Six cables rise through the middle of a robot's base into its turret, which turns 170 degrees each way. This part stands on the turret, holds the seal that grips the cables, and keeps them from rubbing on a steel tube that stands still.

Datum: the turret's deck on the tube's axis, z up.
- Tube: bore 45 mm, outside 50 mm, from z = -140 to z = +6.
- Cables: together inside a 40 mm circle. Below, they turn off sideways. One, 13 mm thick and 13 mm off the axis, starts to bend outward at z = -130, with a radius of 39 mm.
- Seal: bought, 48 mm square, 10 mm thick, corners of 10 mm radius. It must not turn under the cables' twist.
- Deck: tapped M5 at x = ±46, y = -10.
- Room: a motor's flange begins at y = +30, a casting at x = -62.

The deck is open to dust and splashed water. Quantity: 300 a year.

The cables turn with the turret and the tube doesn't, so the part needs a long sleeve inside the tube and a head above it. I make both in one piece, sintered upright from PA12. At 300 a year that avoids a mould for a thin sleeve 139 mm deep.

The sleeve is 44 mm outside and 41 mm inside. That leaves 0.5 mm to the tube all round, a 1.5 mm wall, and room for the 40 mm bundle. It ends 1 mm above the tube's lower end, and its last 5 mm flare by 8 degrees. That alone isn't enough for the 13 mm cable, which leans 16 degrees there and would pass only 0.4 mm from a sharp inner edge. A cable that sways would chafe on it, so the rim's inner edge is rounded to 0.5 mm. The cable can still touch the rim, but it then lies on the rounding.

The head is 58 mm square and 19 mm high, which keeps it 1 mm off the motor. Its square pocket, 10 mm deep, stops the seal from turning. Underneath, a recess 52 mm wide and 7 mm deep clears the tube's end by 1 mm.

Two ears, 5 mm thick, reach the screws.

Screwed down dry, the part wouldn't seal on the deck. Dust and splashed water would creep under the head and over the tube's end, 6 mm up, into the base. So the screws go in with neutral silicone under their heads. Once they are tight, and before the motor goes in, a 3 mm bead of it is run round the outside of the head and ears. On the motor's side there is only 1 mm of room, so there the bead is wiped down to 1 mm. None may stay on the motor's seat, or get into the recess, where it would stick to the tube.

CAD program (FreeCAD, mm):

```python
"""Cable guide."""

import FreeCAD as App
import Part
from FreeCAD import Vector

CLEARANCE = {3: 3.4, 4: 4.5, 5: 5.5, 6: 6.6, 8: 9, 10: 11, 12: 13.5}

TUBE_1 = dict(bore=45, d=50, seat=51, collar=54, seat_length=20, length=146)
HARNESS_D = 41
DECK = 201
GUIDE_HEAD, GUIDE_EAR, GUIDE_SCREWS, LINER_END, ENTRY_SEAL = (58, 19), 5, [(-46, -10), (46, -10)], 62, (48, 10)  # the cables' guide and its seal


def rounded_box(z, length, width, corner, high, edge=0):
    box = Part.makeBox(length, width, high, Vector(-length / 2, -width / 2, z))
    box = box.makeFillet(corner, [e for e in box.Edges if e.BoundBox.ZLength > high / 2])
    if edge:
        box = box.makeFillet(edge, [e for e in box.Edges if e.CenterOfMass.z > z + high - 0.001])
    return box


def make_cable_guide():
    """Stands on the turret's deck, sealed with a bead of silicone. Its liner keeps the cables off the standing tube, and its head holds the seal that grips them."""
    floor, end, r, tube = GUIDE_HEAD[1] - ENTRY_SEAL[1], LINER_END - DECK, HARNESS_D / 2, TUBE_1["bore"] / 2
    head = rounded_box(0, GUIDE_HEAD[0], GUIDE_HEAD[0], 12, GUIDE_HEAD[1], edge=1)

    x, y = GUIDE_SCREWS[1]
    ear = Part.makeBox(2 * x, 16, GUIDE_EAR, Vector(-x, y - 8, 0))
    ends = [Part.makeCylinder(8, GUIDE_EAR, Vector(u, v, 0)) for u, v in GUIDE_SCREWS]
    body = head.multiFuse([ear] + ends).removeSplitter()
    for u, v in GUIDE_SCREWS:
        body = body.cut(Part.makeCylinder(CLEARANCE[5] / 2, GUIDE_EAR, Vector(u, v, 0)))

    body = body.cut(Part.makeCylinder(TUBE_1["d"] / 2 + 1, floor - 2))
    body = body.cut(Part.makeCylinder(r, floor))
    body = body.cut(rounded_box(floor, ENTRY_SEAL[0], ENTRY_SEAL[0], 10, GUIDE_HEAD[1]))

    foot = Vector(0, 0, end)
    liner = Part.makeCylinder(tube - 0.5, floor - 1 - end, foot)
    liner = liner.cut(Part.makeCylinder(r, floor - 1 - end, foot))
    liner = liner.cut(Part.makeCone(r + 0.7, r, 5, foot))
    rim = [e for e in liner.Edges if isinstance(e.Curve, Part.Circle) and abs(e.Curve.Radius - (r + 0.7)) < 0.001]
    liner = liner.makeFillet(0.5, rim)  # its rim is rounded where a cable leans out
    return body.fuse(liner).removeSplitter()


result = make_cable_guide()
Part.show(result)
```
